The right side of an etcher's see-through chamber, which also props the roof. Heights are from the deck; sideways from the wall's middle, seen from outside.
- Front and rear walls: 540 mm apart inside, held to this one by M4 screws at 51, 256, 461 and 666 mm
- Deck and roof: nominally 716 mm apart, 3 mm uncertain; rubber strips squeezed to 2.5 mm; M5 screws at −200, 0, 200
- Roof, lift and boxes: 45 kg
- A tray 244 × 180 × 32 mm, centred at −55, leaves level
- Door outside: 438 × 552 mm, lower edge at 39 mm; hinge screws (M4) at −232, 15 mm above and below 131 and 541 mm
- Door seal: soft hollow strip, 4.5 wide, 4 high, to be squeezed 20%
- Lock inside: at 123, 574 mm up, M4 screws 30 mm apart, key access between them
- Lock cable clip: M4 at 225.5, 636 mm up
- Alkali vapour, 86 °C at most by estimate
- 12 yearly

Clear, alkali-proof and warm together point to PVC in the clear, chlorinated grade, which lasts at 90 °C; polycarbonate is attacked by alkali. The sheet is 10 mm thick so that its edges take threads: an M5 leaves 2.5 mm on each side.

It is routed last, to the measured height of the frame, nominally 711 mm. That costs less than machining a large weldment true.

The doorway is 396 mm wide, from 71 to 559 mm above the deck. The tray passes with 21 mm to spare at its nearer end, and the door laps the opening by 21 mm at the sides. Beside the doorway 72 mm of wall remains. If this wall alone carried the roof, the stress would be 440 / (2 × 72 × 10) = 0.3 MPa.

A groove 5 mm wide and 3.2 mm deep runs round the opening. The 4 mm seal stands 0.8 mm proud in it, so the door shuts on the wall itself and squeezes the seal by exactly 20%. A 6 mm hole lets a key through to the lock.

The model, in build123d:

```python
"""Right wall, seen from outside, with its inner face on z = 0. Here y is the height above the building's floor; the deck's top lies at DECK_Z, 639 mm."""

from build123d import *

PLATE = 3.04
PITCH, RUN_OUT = {3: 0.5, 4: 0.7, 5: 0.8, 6: 1, 8: 1.25, 10: 1.5, 12: 1.75}, 3  # a blind thread's core hole goes RUN_OUT pitches deeper
CLIP_LEG = 8
LEAD_D = 5
UP = (0, 0, 1)
REAR = (0, -1, 0)
FRONT = (0, 1, 0)
SIDES = (-1, 1)
LOW = (Align.CENTER, Align.CENTER, Align.MIN)
RAIL_Z = 636
ROOF_Z = 1360
ROOF_T = 4.76
CEILING_Z = ROOF_Z - ROOF_T
DECK_REAR = -290
DECK_Z = RAIL_Z + PLATE
WALL = 10
SEAL_SET = 2.5
CHAMBER_REAR = DECK_REAR
CHAMBER_FRONT = 270
SIDE_WALL_L = CHAMBER_FRONT - CHAMBER_REAR - 2 * WALL
WALL_Z0, WALL_Z1 = DECK_Z + SEAL_SET, CEILING_Z - SEAL_SET  # the walls are routed last, to the height of their frame's posts
SIDE_WALL_SCREWS = (-200, 0, 200)
CORNER_SCREW_Z = (690, 895, 1100, 1305)
DOOR_SILL = 710
DOOR_LAP = 21
DOOR_R = 12
SIDE_DOOR = (396, 1198)
GROOVE_OUT, GROOVE_W, GROOVE_DEPTH = 6, 5, 3.2  # round each opening; the door shuts on the wall and squeezes its seal by 20%
HINGE_HOLE_X = 12
HINGE_HOLE_Y = 15
HINGE_Z = (770, 1180)
INTERLOCK_U = 123
INTERLOCK_RISE = 15
INTERLOCK_HOLES = 30
RELEASE_HOLE = 6
SIDE_CLIP_AT = (215, 1275)


def at(point, way=UP):
    """The place whose z axis points along way."""
    return Plane(origin=point, z_dir=way).location


def boss(places, d, length, way=UP, mode=Mode.ADD):
    with Locations(*[at(p, way) for p in places]):
        Cylinder(d / 2, length, align=LOW, mode=mode)


def drill(places, d, depth, way=UP):
    boss(places, d, depth, way, Mode.SUBTRACT)


def tap(places, m, depth, way=UP):
    """A blind thread, and its core hole beyond it."""
    drill(places, m, depth, way)
    drill(places, m - PITCH[m], depth + RUN_OUT * PITCH[m], way)


def plate(w, d, t, r=0, middle=(0, 0), mode=Mode.ADD):
    with BuildSketch() as outline:
        with Locations(middle):
            RectangleRounded(w, d, r) if r else Rectangle(w, d)
    extrude(outline.sketch, amount=t, mode=mode)


LOOP_STUD = LEAD_D / 2 + CLIP_LEG


def hinge_u(door):
    return -door[0] / 2 - DOOR_LAP - 1


def hinge_screws(door, leaf):
    """leaf: 1 on the wall, -1 on the door."""
    return [(hinge_u(door) - leaf * HINGE_HOLE_X, z + s * HINGE_HOLE_Y) for z in HINGE_Z for s in SIDES]


def interlock_at(door):
    return (INTERLOCK_U, door[1] + INTERLOCK_RISE)


def interlock_screws(door, rise):
    """rise: above the opening's head."""
    return [(INTERLOCK_U + s * INTERLOCK_HOLES / 2, door[1] + rise) for s in SIDES]


def wall(width, screws):
    plate(width, WALL_Z1 - WALL_Z0, WALL, 0, (0, (WALL_Z0 + WALL_Z1) / 2))
    tap([(u, WALL_Z0, WALL / 2) for u in screws], 5, 17, FRONT)
    tap([(u, WALL_Z1, WALL / 2) for u in screws], 5, 17, REAR)


def side_wall():
    wall(SIDE_WALL_L, SIDE_WALL_SCREWS)
    for s in SIDES:
        tap([(s * SIDE_WALL_L / 2, z, WALL / 2) for z in CORNER_SCREW_Z], 4, 13, (-s, 0, 0))


def doorway(door):
    w, h, middle = door[0], door[1] - DOOR_SILL, (0, (door[1] + DOOR_SILL) / 2)
    plate(w, h, WALL, DOOR_R, middle, Mode.SUBTRACT)
    with BuildSketch(Plane.XY.offset(WALL)) as groove:
        with Locations(middle):
            for out, mode in ((GROOVE_OUT + GROOVE_W / 2, Mode.ADD), (GROOVE_OUT - GROOVE_W / 2, Mode.SUBTRACT)):
                RectangleRounded(w + 2 * out, h + 2 * out, DOOR_R + out, mode=mode)
    extrude(groove.sketch, amount=-GROOVE_DEPTH, mode=Mode.SUBTRACT)
    drill(hinge_screws(door, 1) + interlock_screws(door, INTERLOCK_RISE), 4, WALL)
    drill([interlock_at(door)], RELEASE_HOLE, WALL)


with BuildPart() as p:
    side_wall()
    doorway(SIDE_DOOR)
    drill([(SIDE_CLIP_AT[0] + LOOP_STUD, SIDE_CLIP_AT[1])], 4, WALL)

result = p.part
```
